Design the pressure shell for a lithium battery pack, 93 mm in diameter and 416 long, on an underwater vehicle proved at 2.25 MPa of outside pressure in fresh water. A cap plugs each end: its spigot is 94.9 mm across and 28 long, with 3 mm O-rings 13 and 21 mm from the shell's end face. The first 7.7 mm of the spigot is a thicker neck, 96.4 across. Three M3 screws enter the neck 5 mm from the end face, at 90, 200 and 340°. Two clamps, 12 mm wide with a 98 mm bore, grip the shell 175 mm to either side of its middle and must also keep it from sliding. The end faces are 480 mm apart. Make 24 a year.

Outside pressure makes buckling the first question. Drawn 6061-T6 tube, 100 mm outside and 94 inside, buckles at 2E(t/D)³/(1−ν²) = 4.6 MPa, with D at mid-wall, even without help from its caps: twice the proof pressure. By the same formula a 2 mm wall round the same bore would give only 1.4 MPa.

The tube is faced to 480 mm and bored at each end to a 95 mm seal land. The first 8 mm is opened to 96.6, so that the O-rings, 96.2 across when fitted, pass the 3.4 mm screw holes without being cut. A 2 mm ramp then squeezes them onto the land.

For the clamps I turn two grooves, 98 mm in diameter and 12.4 wide, whose shoulders stop the tube from sliding. The wall is 2 mm there, and the hoop stress at proof is 2.25 × 98/(2 × 2) = 55 MPa. Anodising protects the surface.

The model, in CadQuery:

```python
"""Battery tube."""

import cadquery as cq

CLEAR = {3: 3.4, 4: 4.5, 5: 5.5, 6: 6.6, 8: 9}
SQUEEZE = 0.2
RELIEF_PLAY, RELIEF_PAST, RAMP_L, RIM = 0.4, 3, 2, 0.3  # a housing's mouth is wider than its seals until past the screw holes
PLATE = 12
CRADLE_X = (-295, -205, 145)
WAIST, WAIST_PLAY = 2, 0.4  # what a clamp holds is so much thinner there, between two shoulders
LID_SPIGOT = 28
LID_CORD = 3
LID_SCREW_Z = -5
LID_SCREW_ANGLES = (90, 200, 340)  # uneven, so that a cap fits one way only
BATTERY_D = 100
BATTERY_ID = 94
BATTERY_LAND = 95
BATTERY_L = 480
BATTERY_X = -30
BATTERY_SEAT, BATTERY_SEAT_Z = BATTERY_D - WAIST, CRADLE_X[2] - BATTERY_X


def relief_d(land, cord):
    return round(land + 2 * cord * SQUEEZE + RELIEF_PLAY, 1)


def relieved(land, cord, screw_z, mouth):
    """Corners of a housing's bore from its mouth inward: the seals pass the screw holes free, then climb a ramp onto the land."""
    wide, foot = relief_d(land, cord), screw_z - RELIEF_PAST
    return [(wide / 2, mouth), (wide / 2, foot), (land / 2, foot - RAMP_L)]


def waist(d, width, z):
    """Seat of a clamp."""
    return (
        cq.Workplane("XY", origin=(0, 0, z))
        .circle(d / 2 + WAIST)
        .circle(d / 2)
        .extrude((width + WAIST_PLAY) / 2, both=True)
    )


def pressure_tube(outer, inner, land, length):
    end, step = length / 2, length / 2 - LID_SPIGOT - 2
    high = relieved(land, LID_CORD, end + LID_SCREW_Z, end) + [(land / 2, step), (inner / 2, step - 1)]
    low = [(r, -z) for r, z in reversed(high)]
    tube = (
        cq.Workplane("XZ")
        .polyline([(outer / 2, -end), (outer / 2, end), *high, *low])
        .close()
        .revolve(360, (0, 0, 0), (0, 1, 0))
        .faces("<Z or >Z")
        .edges()
        .chamfer(RIM)
    )
    for side in (-1, 1):
        screw = (
            cq.Workplane("YZ", origin=(0, 0, side * (end + LID_SCREW_Z)))
            .circle(CLEAR[3] / 2)
            .extrude(outer / 2)
        )
        for angle in LID_SCREW_ANGLES:
            tube = tube.cut(screw.rotate((0, 0, 0), (0, 0, 1), angle))
    return tube


tube = pressure_tube(BATTERY_D, BATTERY_ID, BATTERY_LAND, BATTERY_L)
for side in (-1, 1):
    tube = tube.cut(waist(BATTERY_SEAT, PLATE, side * BATTERY_SEAT_Z))

result = tube
```
